- Frame of the spring unit in a hip walking aid. Datum: hip axis on the bracket's face; x along the spring, z outward.
- Bracket: M4 screws at (-18, ±14) and (20, ±18). A 2.2 mm plastic floor lies between bracket and frame.
- Pivot shaft on the hip axis: 7.96 mm foot, 6.5 long; flange 15 mm, 12 across flats, seated at z = 7 and drawn down by a fifth M4 screw through the bracket. It mustn't turn.
- Plunger: 19.92 mm, centred on z = 17, sliding between x = 16.5 and 37.2. Its 4 mm cross pin stands 2 mm out on the outer side; the plunger must stay square.
- A 5 mm cam at z = 17 sweeps a 23 mm radius.
- Adjuster: M22 x 1, 6 mm long, moving 5 mm inward from a bore circlip at x = 85.
- An arm, z = 11.5 to 14.5, must stop softly at x = 14, y = ±27.
- Spring force 485 N. 4,000 a year, for both hips.

The spring pushes the adjuster and the shaft apart with 485 N, 13 mm above the middle of the base plate, which bends it with 6.3 N m. One stiff piece should close that loop. At this volume it is die-cast in A380 with 3 degrees of draft on most walls, then bored and tapped. It is symmetrical, so both hips share the die.

The 3 mm plate stands on feet 2.5 mm high, clear of the plastic floor. Two ribs stiffen it between shaft and guide, and a 12.2 mm slot between them holds the shaft's flats.

The guide is bored to 20 mm with a 2 mm wall, and widens to 26 mm outside round the thread. A 7 mm slot lets the cam in. One of 4.2 mm guides the pin and keeps the plunger square.

Two blocks hold 6 mm bumpers, 0.7 mm proud where the arm lands, so a hard push ends on metal. Pockets underneath core out the thick corners.

The part in build123d (millimetres):

```python
"""Housing."""

from functools import cache
from math import asin, atan2, cos, degrees, hypot, radians, sin, tan
from build123d import *

POD_AXIS = 17  # height of the guide's axis
POD_DRAFT = 1.5
PLATE_T, PLATE_RIB_H, PLATE_RIB_W, PLATE_RIB_Y = 3, 2.8, 3.4, 7.4
LOW_FEET, HIGH_FEET = [(-18, 14), (-18, -14)], [(20, 18), (20, -18)]
FOOT_D, FOOT_H, BOSS_TOP, HIGH_BOSS_TOP = 8.4, 2.5, 7, 11
SHAFT_BOSS_D, BOSS_STOCK = 16, 0.4
FLATS_SLOT_W, FLATS_SLOT_L, FLATS_SLOT_R = 12.2, 27, 5.5  # between the ribs, for the shaft's flats
STOP_Y, STOP_L, STOP_W, STOP_CORNER, STOP_LIP, STOP_DRAFT = 27, 11.4, 7.7, 1.2, 0.6, 2  # blocks that end the arm's swing
STOP_WEB = (6.5, 5)
GUIDE_D, GUIDE_WALL, GUIDE_START, SADDLE_END, GUIDE_END = 20, 2, 16.5, 29, 88
NECK_D, NECK_START = 26, 66
ADJUSTER_THREAD, ADJUSTER_PITCH, THREAD_START = 22, 1, 72
CIRCLIP_AT, CIRCLIP_BORE, CIRCLIP_GROOVE, CIRCLIP_SLOT = 85, 22.1, 23, 1.1  # DIN 472 22 x 1
CAM_SLOT_W, CAM_SLOT_END, CAM_SLOT_R = 7, 24.5, 22
KEY_SLOT_W, KEY_SLOT_END = 4.2, 33
CORING_L, CORING_W, CORING_H, CORING_AT = 7.5, 3.5, 5.5, (22.7, 8.4)
DIE_DRAFT, LEAD_IN = 3, 0.4
CAM_T = 5
SHAFT_SEAT_D = 8
BUMPER_D, BUMPER_PROUD, BUMPER_SQUEEZE = 6, 0.5, 0.4
ARM_T = 3
ARM_ROOT_R = 14
BOTTOM = (Align.CENTER, Align.CENTER, Align.MIN)
TOP = (Align.CENTER, Align.CENTER, Align.MAX)


def polar(r, angle, about=(0, 0)):
    return (about[0] + r * cos(radians(angle)), about[1] + r * sin(radians(angle)))


PLATE_TOP = FOOT_H + PLATE_T
FEET = LOW_FEET + HIGH_FEET
ARM_Z = POD_AXIS - CAM_T / 2 - ARM_T
STOP_TOP = ARM_Z + ARM_T
STOP_X = ARM_ROOT_R + BUMPER_PROUD + STOP_W / 2
BUMPER_L = STOP_TOP - PLATE_TOP
BUMPERS = [(ARM_ROOT_R + BUMPER_D / 2, way * STOP_Y) for way in (1, -1)]


def tangents(circles):
    """The headings of the straights that join circles (x, y, r) in turn. r > 0 is passed anticlockwise, r < 0 clockwise, 0 is a point."""
    return [degrees(atan2(b[1] - a[1], b[0] - a[0]) - asin((b[2] - a[2]) / hypot(b[0] - a[0], b[1] - a[1]))) for a, b in zip(circles, circles[1:])]


def turn(circle, before, after):
    """Degrees through which a course turns on a circle."""
    return (after - before) % 360 if circle[2] > 0 else -((before - after) % 360)


def course(circles, offset=0):
    """The straights and arcs round circles, so far to the left of the course."""

    def on(circle, heading):
        return polar(circle[2] - offset, heading - 90, circle)

    headings = tangents(circles)
    edges = [Edge.make_line(on(a, h), on(b, h)) for a, b, h in zip(circles, circles[1:], headings)]
    for k, (circle, a, b) in enumerate(zip(circles[1:], headings, headings[1:])):
        edges.insert(2 * k + 1, Edge.make_three_point_arc(on(circle, a), on(circle, a + turn(circle, a, b) / 2), on(circle, b)))
    return edges


def wrapped(circles):
    """The face inside a closed course round circles."""
    return Face(Wire(course(circles + circles[:2])[:-1]))


def mirrored(circles):
    """The same course on the other side of the x axis, run backward."""
    return [(x, -y, r) for x, y, r in reversed(circles)]


def saddle_front():
    return Plane((GUIDE_START, 0, PLATE_TOP), z_dir=(1, 0, -tan(radians(POD_DRAFT))))


def saddle_back():
    """The drafted plane on which the housing's saddle ends."""
    return Plane((SADDLE_END, 0, FOOT_H), z_dir=(-1, 0, tan(radians(DIE_DRAFT))))


@cache
def housing_blank():
    """The die casting without its bores: a ribbed plate on five feet, two stop blocks, a saddle, and the spring guide."""
    outer, slope, foot = GUIDE_D / 2 + GUIDE_WALL, tan(radians(DIE_DRAFT)), FOOT_D / 2
    stop_corners = [(STOP_X + way * (STOP_W / 2 - STOP_CORNER), STOP_Y + STOP_L / 2 - STOP_CORNER, STOP_CORNER + 0.5) for way in (1, -1)]
    half = [(SADDLE_END, outer, 3), *stop_corners, (*FEET[0], foot + 1.5)]
    with BuildPart() as housing:
        extrude(wrapped(half + mirrored(half)).moved(Pos(0, 0, FOOT_H)), amount=PLATE_T, dir=(0, 0, 1), taper=DIE_DRAFT)
        skirt = outer + (POD_AXIS - PLATE_TOP + 1) * slope
        with BuildSketch(Plane.YZ.offset(GUIDE_START - 1)):
            add(wrapped([(0, POD_AXIS, outer), (-skirt + 0.5, PLATE_TOP - 1, 0.5), (skirt - 0.5, PLATE_TOP - 1, 0.5)]))
        saddle = extrude(amount=SADDLE_END, mode=Mode.PRIVATE)
        add(saddle.split(saddle_front()))
        split(bisect_by=saddle_back())
        with BuildSketch(Plane.XY.offset(POD_AXIS)):
            Polygon((SADDLE_END - 1, 0), (GUIDE_END, 0), (GUIDE_END, NECK_D / 2), (NECK_START + 3, NECK_D / 2), (NECK_START, outer), (SADDLE_END - 1, outer), align=None)
        revolve(axis=Axis((0, 0, POD_AXIS), (1, 0, 0)))
        with BuildSketch(Plane.XY.offset(PLATE_TOP)):
            with Locations(*[((GUIDE_START + 2 - SHAFT_BOSS_D / 2) / 2, way * PLATE_RIB_Y) for way in (-1, 1)]):
                SlotOverall(GUIDE_START + 2 + SHAFT_BOSS_D / 2, PLATE_RIB_W)
        extrude(amount=PLATE_RIB_H, taper=DIE_DRAFT)
        for places, radius, top in ((LOW_FEET, foot, BOSS_TOP), (HIGH_FEET, foot, HIGH_BOSS_TOP), ([(0, 0)], SHAFT_BOSS_D / 2, BOSS_TOP + BOSS_STOCK)):
            with Locations(*[(x, y, PLATE_TOP) for x, y in places]):
                Cone(radius, radius - 0.2, top - PLATE_TOP, align=BOTTOM)
        for x, y in BUMPERS:  # a block, with a keyhole for the bumper; under a hard push the arm lands on the metal
            with BuildSketch(Plane.XY.offset(PLATE_TOP)) as block:
                with Locations((STOP_X, y)):
                    RectangleRounded(STOP_W, STOP_L, STOP_CORNER)
                with Locations((x, y)):
                    Circle((BUMPER_D - BUMPER_SQUEEZE) / 2, mode=Mode.SUBTRACT)
                fillet(block.vertices().sort_by_distance((x - BUMPER_D / 2, y))[:2], STOP_LIP)
            extrude(amount=BUMPER_L, taper=STOP_DRAFT)
        with BuildSketch(Plane.XY.offset(PLATE_TOP)):  # a web ties each block to its foot
            with Locations(*[(STOP_X, way * (STOP_Y - STOP_L / 2 - STOP_CORNER)) for way in (-1, 1)]):
                RectangleRounded(*STOP_WEB, STOP_CORNER)
        extrude(amount=HIGH_BOSS_TOP - PLATE_TOP, taper=STOP_DRAFT)
        for places, radius in ((FEET, foot), ([(0, 0)], SHAFT_BOSS_D / 2)):
            with Locations(*places):
                Cone(radius - 0.15, radius, FOOT_H, align=BOTTOM)
        with BuildSketch(Plane.XY.offset(FOOT_H)):  # cores out the saddle's thick corners
            with Locations(CORING_AT, (CORING_AT[0], -CORING_AT[1])):
                SlotOverall(CORING_L, CORING_W)
        extrude(amount=CORING_H, taper=2 * DIE_DRAFT, mode=Mode.SUBTRACT)
        with BuildSketch(Plane.XY.offset(FOOT_H)):  # and its floor
            with Locations((CORING_AT[0] - 1, 0)):
                RectangleRounded(CORING_L + 2, CORING_AT[1], CORING_W / 2)
        extrude(amount=PLATE_T - 1, taper=2 * DIE_DRAFT, mode=Mode.SUBTRACT)
    return housing.part


@cache
def make_housing():
    blank = housing_blank()
    with BuildPart() as housing:
        add(blank)
        with BuildSketch(Plane.XY.offset(POD_AXIS)):  # guide bore, M22 x 1 and circlip groove
            thread, mouth, groove = ADJUSTER_THREAD / 2, CIRCLIP_BORE / 2, CIRCLIP_GROOVE / 2
            Polygon((GUIDE_START - 1, 0), (GUIDE_END, 0), (GUIDE_END, mouth + LEAD_IN), (GUIDE_END - LEAD_IN, mouth), (CIRCLIP_AT + CIRCLIP_SLOT, mouth),
                    (CIRCLIP_AT + CIRCLIP_SLOT, groove), (CIRCLIP_AT, groove), (CIRCLIP_AT, thread), (THREAD_START, thread), (THREAD_START, thread - ADJUSTER_PITCH / 2),
                    (THREAD_START - 3, thread - ADJUSTER_PITCH / 2), (THREAD_START - 3, GUIDE_D / 2), (GUIDE_START - 1, GUIDE_D / 2), align=None)
        revolve(axis=Axis((0, 0, POD_AXIS), (1, 0, 0)), mode=Mode.SUBTRACT)
        with Locations((CAM_SLOT_END - CAM_SLOT_R, 0, POD_AXIS)):  # the cam's lobe passes here
            Cylinder(CAM_SLOT_R, CAM_SLOT_W, mode=Mode.SUBTRACT)
        with BuildSketch(Plane.XY.offset(POD_AXIS)):  # the plunger's cross pin runs here, and keeps the plunger from turning
            with Locations((KEY_SLOT_END / 2, 0)):
                SlotOverall(KEY_SLOT_END, KEY_SLOT_W)
        extrude(amount=NECK_D, mode=Mode.SUBTRACT)
        with BuildSketch(Plane.XY.offset(BOSS_TOP)):  # the shaft's flange sits here, and its flats between the ribs
            RectangleRounded(FLATS_SLOT_L, FLATS_SLOT_W, FLATS_SLOT_R)
        extrude(amount=PLATE_RIB_H, mode=Mode.SUBTRACT)
        for places, d, top in ((LOW_FEET, 4, BOSS_TOP), (HIGH_FEET, 4, HIGH_BOSS_TOP), ([(0, 0)], SHAFT_SEAT_D, BOSS_TOP)):
            with Locations(*[(x, y, top) for x, y in places]):
                Cylinder(d / 2, top, align=TOP, mode=Mode.SUBTRACT)
                Cone(d / 2, d / 2 + LEAD_IN, LEAD_IN, align=TOP, mode=Mode.SUBTRACT)
    return housing.part


result = make_housing()
```
